This is the seal of a lunch box. It stays in the lid when the box is opened, and is picked out by hand for washing.

Measure down from the roof of the lid's groove, and inward from the lid's edge, which is 210 x 153 mm with 36 mm corners. The groove runs from 1.7 to 6.5 mm inward. Its outer wall is 4 mm deep. Its inner wall is 7.9 mm deep and leans 2 degrees inward.

The tub's rim enters as a tongue, from 2.2 to 3.7 mm inward. Its top stops 1.5 mm below the roof, and its smooth inner face continues to 6.5 mm below.

Only the long sides are clamped. Expect the lid to lift 0.7 mm at the short sides, and more under pressure. The aim is to hold wet food at 2 kPa, from -20 to 80 °C, in contact with food. Quantity: 200,000 a year.

A plain strip squeezed by the tongue would lose contact at the short sides, where the lid lifts 0.7 mm. So the ring seals in two ways.

Its solid back is 2 mm thick, and the tongue presses 0.5 mm into it. The back is 5.2 mm wide in a 4.8 mm groove, so it holds itself in the open lid.

From the back, a 1.6 mm band hangs along the groove's inner wall and carries a fin at its foot. The fin tapers from 0.7 to 0.5 mm and reaches about 1.3 mm past the tongue's inner face, so it folds up against that face. It starts 5.1 mm below the roof; the tongue's top would have to drop 3.6 mm to pass that level. Whether it holds 2 kPa is to be tested.

Silicone of 40 Shore A stays soft in the freezer and bends easily at this thickness. It is compression moulded, parted on top of the fin, so the flash stays off the sealing face.

CAD program (CadQuery, mm):

```python
"""Gasket, drawn free and the way up that it hangs in the lid. z = 0 is its foot, 5.8 mm below the groove's roof; x and y start from the lid's middle.
Its back is a little wider than the groove. The fin folds up against the tongue's inner face, and keeps on it where the lid's short sides lift."""

from math import radians, tan
import cadquery as cq

LENGTH = 210
WIDTH = 153
CORNER = 36
DRAFT = 1.5
TONGUE_INSET = 2.2
TONGUE_T = 1.5
SKIRT = 1.7
CHANNEL_DRAFT = 2
GROOVE_W, GROOVE_Z = 4.8, 60  # gasket groove
BACK_T = 2
BACK_GRIP = 0.2
GASKET_H = 5.8
BAND_T = 1.6
FIN_GRIP, FIN_ROOT, FIN_TIP = 1.2, 0.7, 0.5
RIM = cq.Plane(origin=(CORNER - LENGTH / 2, -WIDTH / 2, 0), xDir=(0, 1, 0), normal=(1, 0, 0))


def lean(height, angle=DRAFT):
    return height * tan(radians(angle))


def outline(*corners):
    """A sketch through corners (x, y) or (x, y, radius)."""
    points = [c[:2] for c in corners]
    sketch = cq.Sketch().polygon(points + points[:1])
    for c in corners:
        if len(c) > 2:
            corner = cq.selectors.NearestToPointSelector((c[0], c[1], 0))
            sketch = sketch.reset().vertices(corner).fillet(c[2])
    return sketch.reset()


def plan():
    """The lid's edge, a rounded rectangle, from the start of its front side."""
    length, width = LENGTH - 2 * CORNER, WIDTH - 2 * CORNER
    return (
        cq.Workplane("XY")
        .moveTo(-length / 2, -WIDTH / 2)
        .line(length, 0)
        .tangentArcPoint((CORNER, CORNER))
        .line(0, width)
        .tangentArcPoint((-CORNER, CORNER))
        .line(-length, 0)
        .tangentArcPoint((-CORNER, -CORNER))
        .line(0, -width)
        .tangentArcPoint((CORNER, -CORNER))
        .close()
    )


def plug_inset(z):
    """The inset of the groove's inner wall at a height over the table, where the groove's roof is at GROOVE_Z."""
    return SKIRT + GROOVE_W + lean(GROOVE_Z - z, CHANNEL_DRAFT)


outer, inner, foot, back = SKIRT - BACK_GRIP, SKIRT + GROOVE_W + BACK_GRIP, plug_inset(GROOVE_Z - GASKET_H), GASKET_H - BACK_T
band, tip = foot - BAND_T, TONGUE_INSET + TONGUE_T - FIN_GRIP
profile = outline((foot, 0, 0.5), (inner, GASKET_H, 0.6), (outer, GASKET_H, 0.6), (outer, back, 0.3), (band, back, 0.5), (band, FIN_ROOT, 0.4),
                  (tip, FIN_ROOT), (tip, FIN_ROOT - FIN_TIP, 0.25), (band, 0, 2))
gasket = cq.Workplane(RIM).placeSketch(profile).sweep(plan())

result = gasket
```
